The right wing of a small drone needs a core along its leading edge, to join the two 0.9 mm ABS skins and stiffen the nose.

Measure y from the fuselage centreline. The chord is 475 mm at y = 60 and 167 mm at y = 449, with a straight trailing edge, so the leading edge is swept 38°. At 1% of the chord from the nose, the surfaces are 2.0% above and 1.2% below the chord plane at the root, and 1.5% and 1.3% at the tip.

The root rib's inboard face is at y = 60.1 and the tip rib's at y = 443. Five more ribs stand between them. All but the tip rib will be slotted for whatever section you choose; the tip rib stays whole, and your part ends against it.

The edge meets grass and knocks in landings and stands in the sun. 200 a year.

Along a swept edge almost half a metre long I want stiffness for little weight, with a surface that glues well. That is spruce, with its grain along the edge, routed to shape.

The strip is 6 mm high and 10.6 mm deep, measured along the chord; its back lies 12 mm behind the wing's leading edge. Its top and bottom are flat and parallel, so every rib slot has the same height. They lie 3.5 mm above and 2.5 mm below the chord plane, since the nose is fuller on top. Only the front is shaped: it follows the inside of both skins, 0.2 mm under them to leave room for glue, and changes steadily from root to tip. Both skins are glued to it and to each other there.

It runs from the root rib's inboard face to 0.1 mm short of the tip rib, about 488 mm along the edge. One weakness remains. ABS grows more than spruce, so in the sun the skins pull along this joint, and that has to be tested.

The part in CadQuery (millimetres):

```python
"""Right edge strip. Its origin is on the wing's leading edge, 60 mm from the fuselage centreline, and it runs out along that edge toward -Y."""

import math
import cadquery as cq

GLUE = 0.1  # bond line
ROOT_Y, ROOT_CHORD, TIP_Y, TIP_CHORD = 60, 475, 449, 167
SECTION = [  # per cent of the chord: place, root upper and lower, tip upper and lower
    (0, 0, 0, 0, 0), (1, 2.0, -1.2, 1.5, -1.3), (3, 3.6, -1.8, 2.7, -2.1), (7, 5.4, -2.3, 4.0, -2.9),
    (14, 6.9, -2.8, 5.2, -3.5), (25, 7.8, -3.1, 5.9, -4.0), (40, 7.4, -3.3, 5.7, -4.1), (55, 5.8, -3.3, 4.7, -3.9),
    (70, 3.7, -2.5, 3.2, -3.1), (85, 1.6, -1.5, 1.7, -1.8), (100, 0.21, -0.21, 0.6, -0.6)]
UPPER, LOWER = 1, -1
CORE = 1.1
TIP_RIB_THICK = 6  # plywood, as it carries the fin
ROOT_RIB_Y = ROOT_Y + GLUE
TIP_RIB_Y = TIP_Y - TIP_RIB_THICK
STRIP_DEPTH = 12
STRIP_Z = (-2.5, 3.5)
KNOTS = [math.sqrt(row[0] + 0.01) for row in SECTION]
SWEEP = math.degrees(math.atan2(ROOT_CHORD - TIP_CHORD, TIP_Y - ROOT_Y))


def chord(y):
    return ROOT_CHORD + (TIP_CHORD - ROOT_CHORD) * (y - ROOT_Y) / (TIP_Y - ROOT_Y)


def end_sections(side, depth):
    """Points of the root and tip sections, depth under the upper or lower surface."""
    column = 1 if side == UPPER else 2
    root = [cq.Vector(ROOT_CHORD * (1 - row[0] / 100), ROOT_Y, ROOT_CHORD * row[column] / 100) for row in SECTION]
    tip = [cq.Vector(TIP_CHORD * (1 - row[0] / 100), TIP_Y, TIP_CHORD * row[column + 2] / 100) for row in SECTION]
    sections = []
    for points in (root, tip):
        curve, moved = cq.Edge.makeSpline(points, parameters=KNOTS), []
        for point, knot, a, b in zip(points, KNOTS, root, tip):
            inward = cq.Vector(0, -side, 0).cross(curve.tangentAt(knot, mode="parameter"))
            moved.append(point + inward * (depth * math.hypot(1, inward.dot(b - a) / (TIP_Y - ROOT_Y))))
        moved[0], moved[-1] = cq.Vector(moved[0].x, moved[0].y, side * GLUE), cq.Vector(0, moved[-1].y, moved[-1].z)
        sections.append(moved)
    return sections


def surface(y, side, depth=0):
    """The section's upper or lower line at y, from the leading to the trailing edge."""
    share = (y - ROOT_Y) / (TIP_Y - ROOT_Y)
    return cq.Edge.makeSpline([a + (b - a) * share for a, b in zip(*end_sections(side, depth))], parameters=KNOTS)


STRIP_Y = (ROOT_RIB_Y, TIP_RIB_Y - GLUE)
STRIP = cq.Location((ROOT_CHORD, ROOT_Y, 0), (0, 0, 1), SWEEP)  # y runs out along the leading edge


def strip_back(y):
    """x of the leading edge strip's rear face."""
    return chord(y) - STRIP_DEPTH


def nose_line(y, side):
    """The first seventh of the section, 0.2 under the inside of a skin."""
    return surface(y, side, CORE).trim(KNOTS[0], KNOTS[4])


def make_left_edge_strip():
    """Its front is shaped to the inside of both skins, which are bonded to it and to each other."""
    sections = []
    for y in STRIP_Y:
        upper, lower = nose_line(y, UPPER), nose_line(y, LOWER)
        sections.append(cq.Wire.assembleEdges([
            upper,
            cq.Edge.makeLine(upper.endPoint(), lower.endPoint()),
            lower,
            cq.Edge.makeLine(lower.startPoint(), upper.startPoint()),
        ]))
    nose = cq.Solid.makeLoft(sections, True).moved(STRIP.inverse)
    corners = [(strip_back(y), y, 0) for y in STRIP_Y] + [(chord(y), y, 0) for y in STRIP_Y[::-1]]
    return (
        cq.Workplane("XY")
        .workplane(offset=STRIP_Z[0])
        .polyline([(STRIP.inverse * cq.Location(p)).toTuple()[0][:2] for p in corners])
        .close()
        .extrude(STRIP_Z[1] - STRIP_Z[0])
        .intersect(cq.Workplane(obj=nose))
    )


result = make_left_edge_strip().mirror("XZ")
```
